- Joins the lower edge of an end cover to the floor sheet, inside a gripper's drive housing, so that the long seam between them stays shut against dust.
- Datum: the inside corner where cover and floor meet, midway between the two side walls.
- The walls' inner faces are 320 mm apart.
- End cover: one M4 screw, 7.5 mm above the floor, at the middle; it reaches 7 mm inside.
- Floor sheet: two M4 screws, 7.5 mm in from the cover, 100 mm either side of the middle; they reach 6 mm inside.
- A gear of 35 mm tip radius turns about an axis parallel to the seam, 38 mm in from the cover and 47 mm above the floor.
- Only the screws' clamping force acts on it.
- Yearly need: 120.

Three threads and two square faces are all this seam needs, so a length of 15 mm square 6061 bar does it, sawn off and tapped in a jig. A folded angle would need rivet nuts to give the same thread.

The gear sets the section. The bar's inner edge lies 39.4 mm from the gear's axis, which leaves 4.4 mm to the teeth. A 20 mm bar would come to 32.4 mm and foul them.

The length is 319 mm, 0.5 mm short of the wall at each end, so the bar drops in with the floor. The threads are 8.2 mm deep and blind. The one for the cover sits at the middle and the two for the floor at 100 mm either side, so the holes don't meet.

The part in build123d (millimetres):

```python
"""Corner bar. The origin is its centre, 7.5 mm in from the cover, which lies toward +x, and 7.5 mm above the floor, toward -z."""

from functools import cache
from typing import NamedTuple
from build123d import *

UP = (0, 0, 1)
LEFT = (-1, 0, 0)
BOTH = (1, -1)
LEAD_IN = 0.5
POINT = 0.3  # a drill's cone, in diameters
PITCH = {4: 0.7, 5: 0.8, 6: 1, 8: 1.25, 12: 1.75}
HALF_Y = 191
COVER_T = 5
CORE_Y = HALF_Y - COVER_T
WALL_T = 26
WALL_Y = CORE_Y - WALL_T
BAR, BAR_HALF, BAR_SCREW_Y = 15, WALL_Y - 0.5, 100
COVER_THREAD = 8.2


class Bore(NamedTuple):
    """A hole: "drill", "flat" (flat-bottomed), "ream" or "tap"; seat is its counterbore (diameter, depth)."""

    kind: str
    d: float
    at: tuple
    way: tuple
    depth: float
    through: bool = False
    pitch: float = 0
    seat: tuple = ()

    @property
    def pilot(self):
        return {"tap": round((self.d - self.pitch) * 10 + 0.01) / 10, "ream": round(self.d - 0.2, 1)}.get(self.kind, self.d)

    @property
    def pilot_depth(self):
        return self.depth + (0 if self.through else {"tap": round(1.6 * self.pitch + 0.05, 1), "ream": 1}.get(self.kind, 0))


def tapped(d, at, way, depth, through=False, pitch=0):
    return Bore("tap", d, at, way, depth, through, pitch or PITCH[d])


def turned(profile, plane=Plane.XY):
    """The solid of a (radius, height) outline about the plane's normal."""
    outline = Wire.make_polygon([(r, 0, z) for r, z in profile])
    return plane.location * Solid.revolve(Face(outline), 360, Axis.Z)


def cut_holes(holes):
    tools = []
    for h in holes:
        r = h.d / 2
        rim = [(h.seat[0] / 2, 0), (h.seat[0] / 2, h.seat[1]), (r, h.seat[1])] if h.seat else [(r + LEAD_IN, 0), (r, LEAD_IN)] if h.kind == "ream" else [(r, 0)]
        end = [(r, h.depth)]
        if h.through or h.kind == "flat":
            end.append((0, h.depth))
        else:
            end += [(h.pilot / 2, h.depth), (h.pilot / 2, h.pilot_depth)] if h.pilot < h.d else []
            end.append((0, h.pilot_depth + POINT * h.pilot))
        tools.append(turned([(0, 0), *rim, *end], Plane(h.at, z_dir=h.way)))
    add(tools, mode=Mode.SUBTRACT)


BAR_HOLES = [tapped(4, (BAR / 2, 0, 0), LEFT, COVER_THREAD), *[tapped(4, (0, t * BAR_SCREW_Y, -BAR / 2), UP, COVER_THREAD) for t in BOTH]]


@cache
def make_corner_bar():
    with BuildPart() as bar:
        Box(BAR, 2 * BAR_HALF, BAR)
        cut_holes(BAR_HOLES)
    return bar.part


result = make_corner_bar()
```
